A small belt-driven shaft in a robot's forearm needs its upper end steadied, and the part that does so must lift off whenever the endless belt below it is changed. The shaft carries a 6 x 13 x 5 mm bearing, bonded on and free to slide in its seat, whose lower face is level with the tops of two posts. Each post is 28 x 9 mm, and they stand 28 mm apart. From the shaft's axis they have M3 threads at (7, 18.5) and (-7, -18.5), and 3 mm locating pins: a round one at (-7, 18.5), and at (7, -18.5) a diamond pin, which leaves play along the line between the two. The drive pushes the bearing sideways with about 110 N, and belt tension adds to that. A lid lies 6.4 mm above the posts. Needed: 300 a year.

What matters is that the bearing returns to the same place after every belt change. The two pins see to that, and the two M3 screws only clamp.

I mill a block of 28 x 46 mm from 6061, matching the posts' outline, and anodise it. It is 5.5 mm thick: enough to cover the 5 mm bearing, and 0.9 mm below the lid. The screw heads are sunk 3.2 mm so that they don't use up that gap, which leaves 2.3 mm of metal under them.

The bearing's bore goes straight through, 0.02 mm over size. It needs no shoulder, since the bearing is bonded to the shaft and should slide as the shaft grows warm. A 0.5 mm lead-in on the lower side guides the cap over it.

The part in CadQuery (millimetres):

```python
"""Countershaft cap. Steadies the countershaft above its pinion; it lifts off to free the wrist belt."""

import cadquery as cq

CLEAR = {2.5: 2.9, 3: 3.4, 4: 4.5, 5: 5.5, 6: 6.6}  # ISO 273, medium
SINK_D = {2.5: 5, 3: 6.5, 4: 8, 5: 9.5, 6: 11}
LEAD_IN = 0.5
HUB_SLIP = 0.02

HOLDER_L = 28
HOLDER_W = 46
HOLDER_GAP = 28
HOLDER_CAP_T, HOLDER_CAP_SINK, HOLDER_HOLE_X, HOLDER_PIN = 5.5, 3.2, 7, (3, 10)
COUNTER_BEARING = (6, 13, 5)
HOLDER_BOLTS = [(side * HOLDER_HOLE_X, side * (HOLDER_W + HOLDER_GAP) / 4) for side in (1, -1)]
HOLDER_PINS = [(-side * HOLDER_HOLE_X, side * (HOLDER_W + HOLDER_GAP) / 4) for side in (1, -1)]


def bored(body, d):
    """An H7 seat with its lead-in."""
    return body.faces("<Z").workplane(origin=(0, 0, 0)).cskHole(d, d + 2 * LEAD_IN, 90)


COUNTER_SEAT_D = COUNTER_BEARING[1] + HUB_SLIP

cap = (
    cq.Workplane("XY")
    .box(HOLDER_L, HOLDER_W, HOLDER_CAP_T, centered=(True, True, False))
    .edges("|Z")
    .fillet(2)
)
cap = bored(cap, COUNTER_SEAT_D)
cap = (
    cap.faces(">Z")
    .workplane(origin=(0, 0, 0))
    .pushPoints(HOLDER_BOLTS)
    .cboreHole(CLEAR[3], SINK_D[3], HOLDER_CAP_SINK)
    .faces(">Z")
    .workplane(origin=(0, 0, 0))
    .pushPoints(HOLDER_PINS)
    .hole(HOLDER_PIN[0])
)

result = cap
```
